Behind the dark nose window of a delivery robot sits a cluster of amber signal lamps. Design the part that brings their light to the window's front, carries the lamp board and keeps water out.

Datum: the lowest, outermost hole of the cluster.
- The window is 3 mm thick and bowed to a radius of about 1,240 mm in plan. It is upright at the datum and leans back above it on a radius of about 2,300 mm, which makes 1 mm at 66 mm up. It has 27 holes of 6.2 x 7.4 mm with 1.6 mm corners, pitch 8.7 mm inward and 11.2 up. The rows hold 7, 6, 5, 4, 3 and 2 holes from the bottom, all starting at the outside. The holes themselves are not sealed. A panel in front covers the window from 13.5 mm below the datum.
- The lamp board is flat, 70 x 84 mm, its middle 27 mm inward and 24 up. Its face lies about 10 mm behind the window's inner face at the datum and 18 mm at the inmost hole. Its lamps need 3 mm of free height.
- Board screws: 2.2 x 6.5 mm tapping, through the board's 1.6 mm, at 48 inward and 54 up, and at 8 inward and 12 down.
- Rain, washing, -10 to 40 °C. 200 a year.

Twenty-seven clear pipes, a sealed box and screw bosses in one piece call for injection moulding, even at 200 a year. Amber polycarbonate colours the light and bonds to the window.

A plate 3 mm thick, 70 x 84 mm like the board, lies parallel to it. From the plate the 27 pipes run forward through the window's holes and end flush with its front face. They measure 5.5 x 6.7 mm at the root, so each has at least 0.35 mm of play a side and never loads the window.

As water can enter by those holes, a rim 2.2 mm thick runs round the plate's edge. Its front is cut to the window's curve and is bonded all round, so the water stays in front of the plate. It can't all run out again by them, though: the box reaches 12 mm below the lowest holes, and what stands there freezes in winter. So the window's designer is asked for a 4 mm drain hole, 27 mm inward and 11 mm below the datum. It opens just above the panel and leaves under 3 mm of water. The model shows only the part, not the window with its drain hole. Pipes and rim have 0.6° of draft toward the window.

At the back two bosses, 7 mm across, stand 3 mm off the plate. They give the lamps their free height, and their 1.7 mm holes take the tapping screws. A tapping screw's thread doesn't seal, and if the drain clogs, the lower hole lies 8 mm under the standing water. So both holes are blind: they are 6 mm deep from the boss's end, and a pad on the plate's front, 5 mm across and 1 mm high, shuts each toward the wet box. The screws reach 4.9 mm, but their length may vary by 0.8 mm. Without the pad, a hole 5.2 mm deep would leave 0.8 mm of plate, and the longest screw, at 5.7 mm, would break into it.

The model, in build123d:

```python
"""Left lens, drawn in the robot's coordinates: the datum hole is at x = 213, z = 402; inward is -x, up is +z, and the window lies toward -y."""

import contextvars
import functools
import math
from build123d import *

LENGTH = 710
WIDTH = 560
SIDE_Y, FLANK_R, FLANK_TURN, CORNER_R = 240, 260, 8, 70  # in plan: a flat side, a flank, a corner, then the bowed end
WAIST_Z, LEAN_R, TUCK = 400, 2300, 1  # the wall is an arc above the waist and tucks in below it
WALL = 3
GLUE = 0.2
LAP = WALL + GLUE  # the window is bonded behind the panel in front of it
DOT_X, DOT_Z, DOT_PITCH, DOT_SIZE, DOT_R, DOT_ROWS, DOT_PLAY = 213, 402, (8.7, 11.2), (6.2, 7.4), 1.6, (7, 6, 5, 4, 3, 2), 0.35
LAMP_BOARD, LAMP_AT, LAMP_Y, LAMP_SCREWS = (70, 84), (186, 426), -326, [(165, 456), (205, 390)]


def shared(function):
    """A shape built once for each set of sizes, apart from the builder that asks for it."""
    return functools.cache(functools.wraps(function)(lambda *sizes: contextvars.Context().run(function, *sizes)))


def sin(a):
    return math.sin(math.radians(a))


def cos(a):
    return math.cos(math.radians(a))


def tan(a):
    return math.tan(math.radians(a))


FLANK = Vector(WIDTH / 2 - FLANK_R, SIDE_Y)
CORNER = FLANK + Vector(cos(FLANK_TURN), sin(FLANK_TURN)) * (FLANK_R - CORNER_R)
SAG = LENGTH / 2 - CORNER_R - CORNER.Y
BOW = Vector(0, CORNER.Y - (CORNER.X**2 - SAG**2) / (2 * SAG))
BOW_TURN = math.degrees(math.atan2(CORNER.X, CORNER.Y - BOW.Y))
KNEE_Z = WAIST_Z - LEAN_R * sin(TUCK)
FRONT = Plane.XZ  # sketches on it read (x, z) and extrude toward the nose


def at(point, way=(0, 0, 1)):
    """A place whose z axis points the given way."""
    return Plane(origin=point, z_dir=way).location


def wall_at(z, inset=0):
    """Half width and slope of the wall's face that lies inset behind the skin, at height z."""
    radius = LEAN_R - inset
    slope = max(math.degrees(math.asin((z - WAIST_Z) / radius)), -TUCK)
    return WIDTH / 2 - LEAN_R + radius * cos(slope) - (z - WAIST_Z - radius * sin(slope)) * tan(slope), slope


def hull(profile):
    """The solid that the edges of the +x wall's section enclose when they run round the plan."""
    faces = []
    for edge in profile:
        half = [Face.extrude(Pos(0, -SIDE_Y) * edge, (0, 2 * SIDE_Y, 0))]
        edge = Pos(0, SIDE_Y) * edge
        for centre, turn in ((FLANK, FLANK_TURN), (CORNER, 90 - BOW_TURN - FLANK_TURN), (BOW, 2 * BOW_TURN)):
            half.append(Face.revolve(edge, turn, Axis(centre, (0, 0, 1))))
            edge = edge.rotate(Axis(centre, (0, 0, 1)), turn)
        half += [face.mirror(Plane.YZ) for face in half[1:3]]
        faces += half + [face.rotate(Axis.Z, 180) for face in half]
    level = ShapeList(e for f in faces for e in f.edges() if e.bounding_box().size.Z < 1e-4).group_by(Axis.Z, tol_digits=2)
    return Solid(Shell(faces + [Face(Wire(level[0])), Face(Wire(level[-1]))])).fix()


def wall_point(z, inset):
    return Vector(wall_at(z, inset)[0], 0, z)


@shared
def body(inset, low=60, high=700):
    """The body's outer shape, inset all round."""
    knee = wall_point(KNEE_Z + inset * sin(TUCK), inset)
    return hull([Edge.make_line(wall_point(low, inset), knee), Edge.make_three_point_arc(knee, wall_point(WAIST_Z, inset), wall_point(high, inset))])


def dots(side):
    """The lamp's stepped cluster, as (x, z)."""
    return [(side * (DOT_X - column * DOT_PITCH[0]), DOT_Z + row * DOT_PITCH[1]) for row, count in enumerate(DOT_ROWS) for column in range(count)]


@shared
def turned(*points):
    """The solid of revolution about z of an outline of (r, z)."""
    return Solid.revolve(Face(Wire.make_polygon([(r, 0, z) for r, z in points])), 360, Axis.Z)


def tube(bore, outside, low, high):
    return turned((bore / 2, low), (outside / 2, low), (outside / 2, high), (bore / 2, high))


def cut(tool, places):
    """Takes the tool away from the part being built, at each place."""
    add([place * tool for place in places], mode=Mode.SUBTRACT)


LENS_T, LENS_BOSS, LENS_RIM, LENS_PAD = 3, 3, 2.2, (5, 1)  # a pad shuts each screw hole toward the wet box
side = 1

plate = FRONT.offset(-LAMP_Y).location * Pos(side * LAMP_AT[0], LAMP_AT[1])
with BuildPart() as lens:
    for inset, draft, mode in ((0, 0.6, Mode.ADD), (LENS_RIM, -0.6, Mode.SUBTRACT)):
        with BuildSketch(plate):
            RectangleRounded(LAMP_BOARD[0] - 2 * inset, LAMP_BOARD[1] - 2 * inset, 4 - inset)
        extrude(amount=20, taper=draft, mode=mode)
    add(body(LAP + WALL, 50, 710), mode=Mode.INTERSECT)
    with BuildSketch(FRONT.offset(-LAMP_Y)), Locations(dots(side)):
        RectangleRounded(DOT_SIZE[0] - 2 * DOT_PLAY, DOT_SIZE[1] - 2 * DOT_PLAY, DOT_R - DOT_PLAY)
    extrude(amount=20, taper=0.6)
    add(body(LAP), mode=Mode.INTERSECT)
    with BuildSketch(plate):
        RectangleRounded(*LAMP_BOARD, 4)
    extrude(amount=-LENS_T)
    places = [at((side * x, LAMP_Y, z), (0, 1, 0)) for x, z in LAMP_SCREWS]
    add([place * tube(0, 7, 0, LENS_T + LENS_BOSS) for place in places])
    add([place * tube(0, LENS_PAD[0], -LENS_PAD[1], LENS_T) for place in places])
    cut(tube(0, 1.7, 0, LENS_T + LENS_BOSS), places)

result = lens.part
```
